Along a sprayer's boom this pipe feeds liquid at up to 4 bar to seven clamp-on check valves, and it must also connect the liquid electrically to earth, as the spray is charged. The valves stand in one line at 105 mm pitch; each body is 22 mm wide, is shaped for a 25 mm pipe and has a 6.8 mm spigot. Each end takes a fitting with a 12 mm long G1/2 male thread, which needs 15 mm clear to the first valve; 480 pipes a year will carry aggressive spray mixes.

The earth path rules out plastic pipe, and the chemicals rule out plain steel, so it is 304 stainless tube, 25 mm outside to suit the valves.

The end threads set the wall. G1/2 is 20.96 mm across, so a 2 mm wall, with its 21 mm bore, would leave nothing to cut a thread in. A 3 mm wall has a 19 mm bore, which suits the tap directly, and leaves 2 mm outside the thread. Pressure hardly matters: 0.4 MPa × 19 / (2 × 3) is 1.3 MPa.

The seven spigot holes are 7 mm, drilled through one wall. The first and last lie 40 mm from the ends, which leaves 29 mm between a valve body and the fitting. The pipe is therefore 710 mm long and the same from both ends, so it can't be fitted upside down. Threads are 16 mm deep.

The model, in build123d:

```python
"""Long pipe."""

from collections import namedtuple
from build123d import *

Y = Vector(0, 1, 0)
Z = Vector(0, 0, 1)
CUT = Mode.SUBTRACT
Bore = namedtuple("Bore", "at along d depth pitch thread", defaults=[0, 0])
G12 = (20.96, 1.814)
VALVE_PITCH = 105
PIPE_D = 25
PIPE_WALL = 3
PIPE_THREAD_L = 16
SPIGOT_HOLE = 7
TONGUE = (-62, 40)
UPPER_FIRST = 83
BOTTOM_FIRST = -511
Bar = namedtuple("Bar", "nozzles tube stubs straps brackets valve pipe wireway shield")
BARS = {
    "Middle": Bar(7, (-66, 796), (15, 255, 715), (225, 495, 745), (137, 452, 662), 85, (45, 755), (-45, 820), (-70, 810, 238)),
    "Upper": Bar(7, (TONGUE[1] - UPPER_FIRST, 786), (55,), (62, 388, 733), (137, 347, 557), 85, (45, 755), (-45, 820), (-40, 810, 203)),
    "Bottom": Bar(4, (-34, -BOTTOM_FIRST - TONGUE[1]), (305,), (2, 388), (72, 282), 20, (-20, 375), (-45, 435), (-45, 455, 198)),
}


def pipe_bores(bar):
    start, end = bar.pipe
    ends = [Bore((0, 0, z), way, G12[0], PIPE_THREAD_L + 5, G12[1], PIPE_THREAD_L) for z, way in ((0, Z), (end - start, -Z))]
    return ends + [Bore((0, -PIPE_D / 2, bar.valve + k * VALVE_PITCH - start), Y, SPIGOT_HOLE, 6) for k in range(bar.nozzles)]


def rod(d, a, b, mode=Mode.ADD, d_end=None):
    """A cylinder, or with d_end a cone, from point a to point b."""
    a, b = Vector(a), Vector(b)
    foot = (Align.CENTER, Align.CENTER, Align.MIN)
    with Locations(Plane(a, z_dir=b - a)):
        if d_end is None:
            Cylinder(d / 2, (b - a).length, align=foot, mode=mode)
        else:
            Cone(d / 2, d_end / 2, (b - a).length, align=foot, mode=mode)


def tap_drill(d, pitch):
    return round(d - pitch, 1)


def drill(bores):
    for bore in bores:
        start, way = Vector(bore.at), Vector(bore.along)
        rod(bore.d, start - way, start + way * (bore.thread or bore.depth), CUT)
        if bore.thread:
            core, floor = tap_drill(bore.d, bore.pitch), start + way * bore.depth
            rod(core, start, floor, CUT)
            rod(core, floor, floor + way * 0.3 * core, CUT, 0)


bar = BARS["Middle"]

with BuildPart() as pipe:
    with BuildSketch():
        Circle(PIPE_D / 2)
        Circle(PIPE_D / 2 - PIPE_WALL, mode=CUT)
    extrude(amount=bar.pipe[1] - bar.pipe[0])
    drill(pipe_bores(bar))

result = pipe.part
```
